Dealers bolt different couplings to the back of a walk-behind tug, and this part gives them their threads: M12, in pairs 100 mm apart, every 40 mm from 66 to 306 mm above the ground. It is welded to the outside of a flat 6 mm steel wall that starts 52 mm above the ground and is 432 mm wide, with a vent flange 109 mm to one side of the middle, and must not hang below the box's underside at 48 mm. The usual hitch has a 10 mm base on four M12 × 25 bolts with 2.5 mm washers, at 106 and 266 mm, and pulls rearward with 2,800 N at any height from 100 to 216 mm, in all weathers; the yearly need is 120.

Fourteen M12 threads are needed where the wall offers only 6 mm, half a thread diameter. I put them in a separate S235 plate 15 mm thick. The hitch bolts then engage 12.5 mm, about one diameter.

The load is modest. With the pull at 100 mm, the lower pair takes 2,800 × 166 / 160 = 2.9 kN, or 1.45 kN a bolt. Thread length sets the thickness, not bending.

The plate is 160 mm wide, which leaves 30 mm from each row of holes to the edge and 29 mm to the vent flange. It runs from 48 to 330 mm, flush with the box's underside and 24 mm past the top pair. Corners have an 8 mm radius.

The outline is laser-cut. The holes are drilled and tapped while the plate is still loose and flat, then masked when the welded box is powder coated. That leaves the threads bare, and the usual hitch fills only four: the other ten are pockets, shut by the wall behind, that hold rain and rust. The hitch's base, at least 144 mm wide and from 48 to 330 mm high, lies over them but doesn't seal them, so I have each free thread packed with grease before the hitch is bolted on. Screw plugs don't belong there: their heads would hold the base off the plate. Where a smaller coupling leaves threads open, these are greased and closed with M12 plastic screw plugs.

The part in CadQuery (millimetres):

```python
"""Coupling plate."""

import cadquery as cq

BOX_BOTTOM = 48
COUPLING_T, COUPLING_HALF, COUPLING_TOP = 15, 80, 330
COUPLING_Y, COUPLING_Z = 50, [66 + 40 * k for k in range(7)]  # M12 in pairs

result = (
    cq.Workplane("YZ")
    .center(0, (BOX_BOTTOM + COUPLING_TOP) / 2)
    .rect(2 * COUPLING_HALF, COUPLING_TOP - BOX_BOTTOM)
    .extrude(COUPLING_T)
    .edges("|X")
    .fillet(8)
)

holes = (
    cq.Workplane("YZ")
    .pushPoints([(s * COUPLING_Y, z) for z in COUPLING_Z for s in (-1, 1)])
    .circle(12 / 2)
    .extrude(COUPLING_T)
)
result = result.cut(holes)  # M12; masked for coating, and the free ones packed with grease
```
